- Last link of a picking arm's wrist. It joins two joints whose axes cross at right angles.
- Datum: the point where the axes cross. The driven joint's axis is x, the tool joint's is z.
- At x = 82 it fits over a hub, 63 mm across and 12 mm long, with six M3 threads round its rim.
- The tool joint is a finished unit, put in from +z. Its 64 mm body seats at z = 12, with six M3 screws on a 57 mm circle. Behind the seat it is 50 mm across and reaches back to z = -40.
- The next link begins at z = 42; a seal fills a 3 mm gap before it.
- Three cables come in through the hub and pass to the unit's rear, which must be open for service. A cover, screwed on at z = -42, closes it.
- Highest moment: 28 N m. Keep it light, as it hangs at the arm's end.
- 60 a year, in humid air.

The part is two hollow barrels that meet at right angles, with a way for cables between them. Milled from solid it would be mostly chips, and the inside corner is hard to reach. I cast it in A356 in sand, round a core. At 60 a year a pattern pays and a die doesn't.

The main barrel is 72 mm across, with 4 mm walls. It runs from z = -50, where it is open for service, to z = 39, which leaves the seal its 3 mm. The neck widens from a 27 mm radius at the axis to 36 mm at the hub. Where it leaves the barrel, 28 N m gives only about 2 MPa, so sound casting sets the walls, not strength. A 5 mm blend eases the corner.

The core leaves 2 mm of stock in the two bores. These are then machined square to each other, with a ledge for the joint's screws. Six countersunk holes round the neck take the hub's screws, and two M3 threads the cover's.

CAD program (CadQuery, mm):

```python
"""Hand housing."""

import cadquery as cq

# Joint
barrel, wall, gear, seat_z = 72, 4, 64, -30
ring, ring_l = 51, 10
bolts, bolt, bolt_pcd = 6, 3, 57
hub, hub_l, neck_bolt = 63, 12, 3

# Link
neck, reach, back, waist, blend = 82, 42, 50, 27, 5

GAP = 3
CAP_SCREW_Z = -42
CLEAR = 3.4
CAST_STOCK = 2
SINK = 2.24  # ISO 10642: the head, in diameters

r = barrel / 2
mouth = reach - GAP
seat = reach + seat_z
collar = neck - hub_l

# A barrel along z on a neck along x: a blended tee
neck_skin = (
    cq.Workplane("XY")
    .polyline([(0, 0), (0, waist), (collar, r), (neck, r), (neck, 0)])
    .close()
    .revolve(360, (0, 0, 0), (1, 0, 0))
)
skin = (
    cq.Workplane("XY", origin=(0, 0, -back))
    .circle(r)
    .extrude(back + mouth)
    .union(neck_skin)
    .edges("%BSPLINE")
    .fillet(blend)
)

# The neck's room, with the seat for the hub
neck_room = (
    cq.Workplane("XY")
    .polyline([
        (0, 0),
        (0, waist - wall - 1),
        (collar, hub / 2 - CAST_STOCK),
        (collar, hub / 2),
        (neck - 0.5, hub / 2),
        (neck, hub / 2 + 0.5),
        (neck, 0),
    ])
    .close()
    .revolve(360, (0, 0, 0), (1, 0, 0))
)
ledge_stock = (
    cq.Workplane("XY", origin=(0, 0, seat - ring_l - 2))
    .circle((barrel - 1) / 2)
    .extrude(reach + 30)
)
neck_room = neck_room.cut(ledge_stock)  # the ledge runs all round

# The barrel's room, with the ledge that the cartridge is screwed to
room_r, ledge = r - wall, ring / 2 - 1.5
ledge_z = seat - ring_l - wall * 1.5
section = (
    cq.Sketch()
    .polygon([
        (0, -back),
        (room_r, -back),
        (room_r, ledge_z),
        (ledge, seat - ring_l),
        (ledge, seat),
        (gear / 2, seat),
        (gear / 2, mouth - 0.5),
        (gear / 2 + 0.5, mouth),
        (0, mouth),
        (0, -back),
    ])
    .vertices(cq.selectors.NearestToPointSelector((room_r, ledge_z, 0)))
    .fillet(3)
)
barrel_room = cq.Workplane("XZ").placeSketch(section).revolve(360, (0, 0, 0), (0, 1, 0))

part = skin.cut(neck_room).cut(barrel_room)

# Cartridge seat
ring_bore = (
    cq.Workplane("XY", origin=(0, 0, seat))
    .circle(ring / 2)
    .extrude(-(ring_l + wall * 1.5))
)
gear_bolts = (
    cq.Workplane("XY", origin=(0, 0, seat))
    .polarArray(bolt_pcd / 2, 180 / bolts, 360, bolts)
    .circle(bolt / 2)
    .extrude(-(3 * bolt - 1))
)
part = part.cut(ring_bore).cut(gear_bolts)

# Countersunk screws round the neck
head = SINK * neck_bolt / 2 + 1
neck_screw = (
    cq.Workplane("XZ", origin=(neck - hub_l / 2, 0, r + 0.8))
    .polyline([(0, 0), (head, 0), (CLEAR / 2, CLEAR / 2 - head), (CLEAR / 2, -8), (0, -8)])
    .close()
    .revolve(360, (0, 0, 0), (0, 1, 0))
)
for k in range(6):
    part = part.cut(neck_screw.rotate((0, 0, 0), (1, 0, 0), k * 60))

# Cap screws
cap_screws = (
    cq.Workplane("XZ")
    .center(0, CAP_SCREW_Z)
    .circle(3 / 2)
    .extrude(r + 1, both=True)
)

result = part.cut(cap_screws)
```
